A drone's right rear arm, which grips this part between two lugs, stands open 27° behind square and folds 122° forward; the part must carry it and stop it at both ends. From the foot of the hinge axis, which leans 10° toward the nose, the lugs leave 10.3 mm of height, starting 0.3 mm down, the arm's end face stands 6.5 mm out, the upper lug has a flat side 6.2 mm from the axis, and a 3 mm pin, a 6.6 mm spring and a 7.6 mm cam with two 2 mm keys reaching 4.7 mm out must go inside; the body wall is 22 mm inboard, notched for this part from 1.8 mm ahead to 14.6 mm behind and up to the deck, with 2.2 x 8 mm screws 26 mm inboard: two through a 1.2 mm deck 16.5 mm up, 1 and 11.8 mm behind, and one through a 2.2 mm ledge 5.3 mm down, 11.8 mm behind. It bears 3.2 N upward at 79 mm and 0.17 N m on the stops, five wires pass inside, moulds have no slanted slides, and 30,000 are needed a year.

The part is a leaning barrel on a hollow stub, moulded in glass-filled nylon so that hinge, wire duct and stops are one piece.

The barrel is 12.4 mm across and 10 mm high, to fit between the lugs. Its keyed bore lets the cam slide but not turn. The stub is 16 mm long fore and aft, and the wires run inside it.

The stub's outer face is cut to the open arm's angle and stops the arm's end. Beside the wires this face is cut back to the barrel, so the arm cannot nip them. Folded, the upper lug's flat meets a tooth on the roof. At a lever of about 4 mm, 0.17 N m gives 43 N on 2.3 x 3.5 mm, or about 5 MPa.

Three bosses take the screws above and below, which spreads the arm's bending over 22 mm of height. The upper two are 7.2 mm deep, as their screws pass the 1.2 mm deck and reach 6.8 mm. From bosses 6 mm deep the points would stand 0.8 mm out, about 1 mm above wires that slide at every fold. The slide that cores the wire duct draws out inboard beneath these bosses, so the duct's ceiling is kept low: it lies at most 9.2 mm above the foot of the hinge axis, and the bosses end at 9.3 mm. The highest wire's top is at 8.7 mm, and has about 0.2 mm of room at the tightest spot, past the barrel. Without slanted slides the mould opens along the leaning axis, and the upright screw holes are drilled afterwards.

CAD program (CadQuery, mm):

```python
"""Right rear bracket. The rear hinge's leaning barrel on its hollow stub, upright about the foot of the hinge's axis, with x square to the body."""

import math
import cadquery as cq

WALL = 1.2
DRAFT = 1.0
RIB_DRAFT = 0.7
BIG_PILOT = 1.8
ROTOR_X, ROTOR_Y = 120, 90
REAR_SEAT = 38
REAR_ARM, REAR_SWEEP, REAR_FOLD = 79, 27, 122  # folded, it lies on its own stop, along the body and just outside the folded front leg
REAR_LEAN, REAR_OFFSET = 10, 6  # the rear hinge leans toward the nose, which drops its motor under the front arm, and stands ahead of its arm's middle
LEAN_DRAFT = REAR_LEAN + DRAFT  # on pockets that lie askew to their mould's pull by that lean
REAR_HINGE_Z = -11.5
DECK = 43
HALF = 30.3
TROUGH_FLOOR = 21.2
REAR_BRACKET_SCREWS, WING_SCREW = [(26.2, 49.8), (26.2, 60.6)], (26, 60.6)  # down through the deck; up through the ledge
BARREL_R, BARREL_H, BARREL_TOP = 6.2, 10, 1.0
LUG_T = 3.5
PIN_D = 3
CAM_D = 7.6
KEY_W = 2
KEY_R = 4.7
CAM_OPEN = 58  # turn of the cams from the middle of their travel, arm open
REAR_EAR_ANGLE = 30
STUB_Y, STUB_WINDOW = (47.2, 63.2), (-18.2, -12.1, 2.4, 7.6)
STUB_WAY = (WALL, 6.8)  # floor and ceiling of the wires' way, along the hinge's axis; its slide draws out under the upper bosses
STUB_RELIEF = (-2.4, 1.7, 7.4, 1.5)  # the stop face is cut back beside the wires: to x, from z, to z, to y
STUB_TOOTH, ROOF_DRAFT = (-5.6, -4.7, -2.4), 2  # on the stub's roof, for the folded arm: to x, from y, to y
REAR_UPPER = [(-72.5, 6.5, -13, 2.4), (-21, 6.1, -8.8, 1.8)]
REAR_KEY_ANGLE = REAR_EAR_ANGLE - CAM_OPEN

sweep, lean = math.radians(REAR_SWEEP), math.radians(REAR_LEAN)
KNUCKLE = cq.Plane(origin=(0, 0, 0), xDir=(1, 0, 0), normal=(0, -math.sin(lean), math.cos(lean)))  # square to the rear hinge's axis, in its bracket


def tan(degrees):
    return math.tan(math.radians(degrees))


def corner(y, level):
    """A point in y and z, at a level along the hinge's axis."""
    return (y, level / math.cos(lean) + y * tan(REAR_LEAN))


# the foot of the hinge's axis, in the body
cx = ROTOR_X - REAR_ARM * math.cos(sweep) + REAR_OFFSET * math.sin(sweep)
cy = ROTOR_Y - REAR_ARM * math.sin(sweep) - REAR_OFFSET * math.cos(sweep)
cz = REAR_SEAT + REAR_HINGE_Z
y0, y1, wall_x, top = STUB_Y[0] - cy, STUB_Y[1] - cy, HALF - WALL - 0.25 - cx, BARREL_H - 0.05
deck = DECK - cz
end = REAR_ARM + REAR_UPPER[0][0] - 0.03  # the arm's end face, which the stub stops when it is open
stop = lambda y: ((end - y * math.sin(sweep)) / math.cos(sweep), y)
tooth_x, tooth_front, tooth_back = STUB_TOOTH
screws = [(x - cx, y - cy) for x, y in REAR_BRACKET_SCREWS]

# the space in front of the upper lug's flat, arm folded; the lug's sides are upright, but for their draft
flat = cq.Plane(
    origin=(0, -BARREL_R, BARREL_H),
    xDir=(1, 0, 0),
    normal=(0, -math.cos(lean), math.cos(sweep) * math.sin(lean) + tan(DRAFT)),
)
before_flat = (
    cq.Workplane(flat)
    .rect(100, 100)
    .extrude(50)
    .rotate((0, 0, 0), (0, 0, 1), REAR_SWEEP - REAR_FOLD - 0.3)
    .rotate((0, 0, 0), (1, 0, 0), REAR_LEAN)
)

# the roof's tooth stops the folded arm, by the flat of the upper lug
roof = (
    cq.Workplane(KNUCKLE)
    .workplane(offset=top)
    .moveTo(wall_x + 1, 0.4)
    .lineTo(-9, tooth_front - 0.6)
    .lineTo(tooth_x, tooth_front)
    .lineTo(tooth_x, tooth_back)
    .lineTo(-7.2, tooth_back)
    .lineTo(-7.2, 5)
    .tangentArcPoint((-8.2, 6), relative=False)
    .lineTo(wall_x + 1, 6)
    .close()
    .extrude(BARREL_H + LUG_T - top, taper=ROOF_DRAFT)
    .intersect(before_flat)
)

# the stub, between the barrel's two ends
bracket = (
    cq.Workplane("XY", origin=(0, 0, -2))
    .polyline([(wall_x + WALL + 0.1, y0), (BARREL_R - 0.8, y0), (BARREL_R - 0.5, 0), stop(6.5), stop(y1), (wall_x + WALL + 0.1, y1)])
    .close()
    .extrude(deck + 2)
    .intersect(cq.Workplane(KNUCKLE).rect(100, 100).extrude(top))
)

# lays the rear barrel bare where the wires wrap round it, so that the arm cannot nip one
relief_x, relief_z0, relief_z1, relief_y = STUB_RELIEF
width, height = BARREL_R - relief_x, relief_z1 - relief_z0
length = y1 + 3 - relief_y
spread = 2 * length * tan(DRAFT)
relief = (
    cq.Workplane("XZ", origin=((relief_x + BARREL_R) / 2, relief_y, (relief_z0 + relief_z1) / 2))
    .rect(width, height)
    .workplane(offset=-length)
    .rect(width + spread, height + spread)
    .loft(ruled=True)
    .rotate((0, 0, 0), (1, 0, 0), REAR_LEAN)
)
bracket = bracket.cut(relief)

barrel = cq.Workplane(KNUCKLE).circle(BARREL_R).extrude(top, taper=RIB_DRAFT)
bracket = bracket.union(barrel).union(roof)

# fills the notch in the body wall
filler = (
    cq.Workplane("XZ", origin=(0, y0, 0))
    .polyline([(wall_x, 0), (wall_x + WALL + 0.25, 0), (wall_x + WALL + 0.25, top - 1), (wall_x + WALL + 0.15, deck), (wall_x, deck)])
    .close()
    .extrude(y0 - y1)
)
bracket = bracket.union(filler)

for x, y in screws:  # two bosses on a strap
    boss = (
        cq.Workplane("XY", origin=(0, 0, deck - 7.2))
        .polyline([(x - 2.3, y - 2.2), (wall_x + 0.6, y - 2.3), (wall_x + 0.6, y + 2.3), (x - 2.3, y + 2.2)])
        .close()
        .extrude(7.2)
        .edges("|Z")
        .edges("<X")
        .fillet(1.8)
    )
    bracket = bracket.union(boss)
strap = cq.Workplane("XY", origin=(screws[0][0] - 2, screws[0][1], deck - 1.4)).box(
    wall_x + 0.5 - screws[0][0] + 2, screws[1][1] - screws[0][1], 1.4, centered=False
)
bracket = bracket.union(strap)

x, y, wing = WING_SCREW[0] - cx, WING_SCREW[1] - cy, TROUGH_FLOOR - cz  # a third boss stands on the ledge
front = lambda z: y - 2.4 - (z - wing) * tan(LEAN_DRAFT)


def boss_section(z, half):
    return (
        cq.Sketch()
        .rect(2 * half, y + 2.4 - front(z))
        .vertices()
        .fillet(1.5)
        .moved(cq.Location((x, (front(z) + y + 2.4) / 2, z)))
    )


wing_boss = cq.Workplane("XY").placeSketch(boss_section(wing, 2.3), boss_section(WALL, 2.4)).loft(ruled=True)
wing_floor = (
    cq.Workplane("YZ", origin=(x, 0, 0))
    .polyline([(front(0) + 0.1, 0), (y + 2.3, 0), (y + 2.3, WALL), (front(WALL) + 0.1, WALL)])
    .close()
    .extrude(wall_x + 0.5 - x)
)
rib_z0, rib_z1 = WALL - 0.1, deck - 7.1
rib = (
    cq.Workplane("ZY", origin=(wall_x + 0.2, y1 - (WALL + 0.3) / 2, (rib_z0 + rib_z1) / 2))
    .rect(rib_z1 - rib_z0, WALL - 0.3)
    .extrude(wall_x - x, taper=RIB_DRAFT)
)
bracket = bracket.union(wing_boss).union(wing_floor).union(rib)

# the screws reach 6.8, and so end inside, clear of the wires
bracket = bracket.cut(cq.Workplane("XY", origin=(0, 0, deck - 7.2)).pushPoints(screws).circle(BIG_PILOT / 2).extrude(7.2))
bracket = bracket.cut(cq.Workplane("XY", origin=(x, y, wing)).circle(BIG_PILOT / 2).extrude(WALL - wing))

# the wires' way along the stub and past the back of its barrel
low, high = STUB_WAY
way = (
    cq.Workplane("YZ", origin=(wall_x - 0.1, 0, 0))
    .polyline([corner(y0 + 2.4, low), corner(y1 - WALL, low), corner(y1 - WALL, high), corner(y0 + 2.4, BARREL_H - WALL)])
    .close()
    .extrude(-BARREL_R - 0.2 - wall_x + 0.1, taper=RIB_DRAFT)
)
way_past_barrel = (
    cq.Workplane("YZ", origin=(-BARREL_R - 1, 0, 0))
    .polyline([
        corner(BARREL_R - 0.3, low + 0.3),
        corner(y1 - WALL - 0.3, low + 0.3),
        corner(y1 - WALL - 0.3, high - 0.2),
        corner(BARREL_R - 1.3, BARREL_H - 2 * WALL),
    ])
    .close()
    .extrude(relief_x + 1 + BARREL_R + 1, taper=RIB_DRAFT)
)
bracket = bracket.cut(way).cut(way_past_barrel)

# the sunk window in front
window_x0, window_x1, window_z0, window_z1 = STUB_WINDOW
window = (
    cq.Workplane("ZX", origin=((window_x0 + window_x1) / 2, y0 - 0.1, (window_z0 + window_z1) / 2))
    .placeSketch(cq.Sketch().rect(window_z1 - window_z0, window_x1 - window_x0).vertices().fillet(0.6))
    .extrude(1.5, taper=LEAN_DRAFT)
)
bracket = bracket.cut(window)

# the barrel's bore: the sliding cam's section, round with two keys, then the spring's room and the pin's hole
play = 0.12
cam_bore = cq.Workplane(KNUCKLE).workplane(offset=-0.1).circle(CAM_D / 2 + play).extrude(4.1)
keyways = (
    cq.Workplane(KNUCKLE)
    .transformed(rotate=(0, 0, REAR_SWEEP + REAR_KEY_ANGLE), offset=(0, 0, -0.1))
    .rect(2 * (KEY_R + play), KEY_W + 2 * play)
    .extrude(4.1)
)
spring_bore = (
    cq.Workplane(KNUCKLE)
    .workplane(offset=3.9)
    .circle((CAM_D - 0.4) / 2)
    .extrude(BARREL_H - BARREL_TOP - 3.9, taper=2 * DRAFT)
)
pin_hole = cq.Workplane(KNUCKLE).circle((PIN_D + 0.12) / 2).extrude(BARREL_H + 0.1)
bracket = bracket.cut(cam_bore.union(keyways)).cut(spring_bore).cut(pin_hole)

result = bracket
```
